Two of these sit at the bottom of a slot in a mower's tail and take current from the base station's sprung pins.
- Datum: the fixing screw's axis, on the slot's plastic floor, which is 2.4 mm thick. The screw is 2.9 mm with a 5.5 mm head.
- A 4 mm pin lands 11 mm to one side of the screw. It may be off by 4.5 mm along the slot and 2.5 mm across it.
- The slot's floor is 12.9 mm high.
- On the other side a window, 7 × 2.6 mm, centred 19.1 mm from the screw, leads to the back. There a standard 6.3 × 0.8 mm push-on receptacle must fit.
- 0.8 A at 14.4 V, outdoors, wetted by rain and grass; docked daily.
- 40,000 a year.

The receptacle fixes the sheet at 0.8 mm and the tab at 6.3 mm, so contact and tab can be one strip. Brass C260 bends well and conducts; nickel plating keeps the face from tarnishing in the wet. At 40,000 a year a progressive die pierces and notches it, coins the bevels of the tab's faces and bends it in one pass.

The strip is 40 × 10 mm with its hole in the middle. The pin's edge can reach 11 + 4.5 + 2 = 17.5 mm from the screw, and the strip runs to 20. Across, it needs 2.5 + 2 = 4.5 mm, and has 5.

At the other end the strip narrows to 6.3 mm, 4 mm before its end, and bends through the window at an inner radius of 0.8 mm. The tab then stands 10.8 mm behind the wall. It also stops the contact from turning on its single screw. On a plain tab the receptacle must start over square edges, and its dimple has nothing to catch in, so only friction holds it on a shaking mower. The tab therefore has a 1.8 mm hole on its middle line, 4.5 mm from the tip, and bevels 1 mm long round the tip: 0.2 mm deep on each face, which leaves 0.8 - 2 × 0.2 = 0.4 mm to start on, and 1 mm at each corner. The current is no issue, even beside that hole, where (6.3 - 1.8) × 0.8 = 3.6 mm² is left: 0.8 A / 3.6 mm² = 0.22 A/mm².

CAD program (build123d, mm):

```python
"""Charging contact."""

from build123d import *

DRAFT = 1.0
SIDES = (-1, 1)  # the strip's two long edges, or the tab's two faces
UP = (0, 0, 1)
CLEAR = {2.9: 3.2, 3.5: 3.9, 4.2: 4.6}
CONTACT_L = 40
CONTACT_W = 10
CONTACT_T = 0.8
CONTACT_TAB, CONTACT_TAB_W, CONTACT_NECK = 14, 6.3, 4  # DIN 46244 tab 6.3 x 0.8
TAB_TIP = CONTACT_T - CONTACT_TAB  # its height
TAB_HOLE = (1.8, 4.5)  # for the receptacle's dimple: diameter, distance from the tip
TAB_BEVEL, FACE_BEVEL, CORNER_BEVEL = 1, 0.2, 1  # round the tip: length, depth on each face and at each corner


def polygon(points, r=0):
    """A face in XY; r rounds all corners, a third number only that one."""
    with BuildSketch() as sketch:
        area = sum(a[0] * b[1] - a[1] * b[0] for a, b in zip(points, [*points[1:], points[0]]))
        Polygon(*[p[:2] for p in (points if area > 0 else points[::-1])], align=None)
        for p in points:
            if radius := p[2] if len(p) > 2 else r:
                fillet(sketch.vertices().sort_by_distance((*p[:2], 0))[0], radius)
    return sketch.face()


def prism(face, z0, z1, draft=DRAFT, plane=Plane.XY):
    """The face at height z0 over the plane, narrowing toward z1."""
    face = face.moved(Pos(0, 0, z0))
    if face.normal_at().Z * (z1 - z0) < 0:
        face = -face
    solid = Solid.extrude_taper(face, (0, 0, z1 - z0), draft) if draft else Solid.extrude(face, (0, 0, z1 - z0))
    return solid.moved(plane.location)


def across(face, y0, y1, draft=0):
    """A side profile (x, z) drawn from y0 to y1."""
    return prism(face, -y0, -y1, draft, Plane.XZ)


def block(x0, x1, y0, y1, z0, z1):
    return Solid.make_box(abs(x1 - x0), abs(y1 - y0), abs(z1 - z0), Plane((min(x0, x1), min(y0, y1), min(z0, z1))))


def bent_strip(path, t, r):
    """The side profile of a strip along its middle line, bent at inner radius r."""
    points = [Vector(p) for p in path]
    normals = [Vector(UP).cross(b - a).normalized() for a, b in zip(points, points[1:])]
    faces = []
    for side in (1, -1):
        faces.append([(*tuple(p + (m + n) * (side * t / 2 / (1 + m.dot(n))))[:2], 0 if m == n else r + t * (side * m.cross(n).Z < 0)) for p, m, n in zip(points, normals[:1] + normals, normals + normals[-1:])])
    return polygon(faces[0] + faces[1][::-1])


def tip_bevel(edge, depth, side):
    """The profile of a wedge that bevels one side of the tab's tip; edge: where that side lies."""
    return polygon([(edge - 2 * side * depth, TAB_TIP - TAB_BEVEL), (edge + side * depth, TAB_TIP - TAB_BEVEL), (edge + side * depth, TAB_TIP + 2 * TAB_BEVEL)])


half, t = CONTACT_L / 2, CONTACT_T
with BuildPart() as contact:
    add(across(bent_strip([(-half, t / 2), (half - t / 2, t / 2), (half - t / 2, -CONTACT_TAB + t)], t, t), -CONTACT_W / 2, CONTACT_W / 2))
    add([block(half - CONTACT_NECK, half + 1, side * CONTACT_TAB_W / 2, side * CONTACT_W, -CONTACT_TAB, 2) for side in SIDES], mode=Mode.SUBTRACT)
    # The receptacle starts on the bevels, and its dimple catches in the hole
    add([across(tip_bevel(half - t / 2 + side * t / 2, FACE_BEVEL, side), -CONTACT_W, CONTACT_W) for side in SIDES], mode=Mode.SUBTRACT)
    add([prism(tip_bevel(side * CONTACT_TAB_W / 2, CORNER_BEVEL, side), half - 2 * t, half + t, 0, Plane.YZ) for side in SIDES], mode=Mode.SUBTRACT)
    add(Solid.make_cylinder(TAB_HOLE[0] / 2, 3 * t, Plane((half - 2 * t, 0, TAB_TIP + TAB_HOLE[1]), z_dir=(1, 0, 0))), mode=Mode.SUBTRACT)
    Hole(CLEAR[2.9] / 2)

result = contact.part
```
